- **Job:** joins the front and rear castings of a four-rotor spraying drone, on the left of its lift-out tank.
- **Datum:** x from the rotor centre, forward; y outward and z up from the rail's own centreline.
- **Castings:** open notches at both ends, 25.4 mm wide at the foot, with the seat 40 mm below the rim. M5 bolts come from above at x = -133, -109, 89 and 111, y = 6. Posts limit the length to x = -144 to 125.
- **Outer face:** two arm holders, each with two M4 screws 26 mm apart, centred at (x, z) = (-67.3, -7) and (57, 6.7).
- **Underside:** a tank latch on an M4 screw at x = 20, y = 5.
- **Inside:** a bundle of signal wires passes from end to end.
- **Load:** two front rotors lift 135 N each at x = 500, shared by two rails. The full tank adds 85 N.
- Wet, outdoors. 8,000 a year.

A hollow section suits this rail, because wires pass through it and it works mainly in bending. I take 25 × 40 mm box in 6061-T6 with 2 mm walls, sawn to 262 mm, drilled in a jig and anodised against the wet.

At the latch hole the front rotors give at most 135 N × 480 mm = 65 N m per rail. With the 6 mm hole taken out, the section has about 2,100 mm³, so the stress is 31 MPa, far below yield.

Bolting through a thin box would crush it. The upper holes are therefore 7.2 mm, so that a 7 mm sleeve drops through and stands on the lower wall, where the hole is only 5.5 mm. The bolt then clamps the sleeve. The 2 mm wall is too thin for good M4 threads, so the holder and latch holes are 6 mm, for rivet nuts.

The model, in CadQuery:

```python
"""Left rail."""

import cadquery as cq

RIVET_NUT_D = 6
HOLDER_SPOTS = [(-67.3, 353), (57, 366.7)]
HOLDER_SCREWS = (-13, 13)
RIM = 380
RAIL_WIDTH, RAIL_HEIGHT, RAIL_WALL, RAIL_Y, RAIL_ENDS = 25, 40, 2, 142.5, (-142, 120)
RAIL_Z = RIM - RAIL_HEIGHT / 2
RAIL_BOLTS, RAIL_BOLT_Y, RAIL_SLEEVE_D = (-133, -109, 89, 111), RAIL_Y + 6, 7
TANK_X = 20
TANK_LATCH_Y = 147.5


def bar(width, height, radius):
    """A bar with round corners, as long as the rail."""
    return (
        cq.Workplane("YZ", origin=(RAIL_ENDS[0], 0, 0))
        .rect(width, height)
        .extrude(RAIL_ENDS[1] - RAIL_ENDS[0])
        .edges("|X")
        .fillet(radius)
    )


top = cq.Workplane("XY", origin=(0, 0, RAIL_HEIGHT / 2))
bottom = cq.Workplane("XY", origin=(0, 0, -RAIL_HEIGHT / 2))
side = cq.Workplane("XZ", origin=(0, RAIL_WIDTH / 2, 0))

bolts = [(x, RAIL_BOLT_Y - RAIL_Y) for x in RAIL_BOLTS]
holder_screws = [(x + step, z - RAIL_Z) for x, z in HOLDER_SPOTS for step in HOLDER_SCREWS]

tube = bar(RAIL_WIDTH, RAIL_HEIGHT, 3).cut(
    bar(RAIL_WIDTH - 2 * RAIL_WALL, RAIL_HEIGHT - 2 * RAIL_WALL, 3 - RAIL_WALL)
)

result = (
    tube
    .copyWorkplane(top)
    .pushPoints(bolts)
    .circle((RAIL_SLEEVE_D + 0.2) / 2)
    .cutBlind(-(RAIL_WALL + 1))
    .copyWorkplane(bottom)
    .pushPoints(bolts)
    .circle(5.5 / 2)
    .cutBlind(RAIL_WALL)
    .copyWorkplane(bottom)
    .pushPoints([(TANK_X, TANK_LATCH_Y - RAIL_Y)])
    .circle(RIVET_NUT_D / 2)
    .cutBlind(RAIL_WALL)
    .copyWorkplane(side)
    .pushPoints(holder_screws)
    .circle(RIVET_NUT_D / 2)
    .cutBlind(RAIL_WALL)
)
```
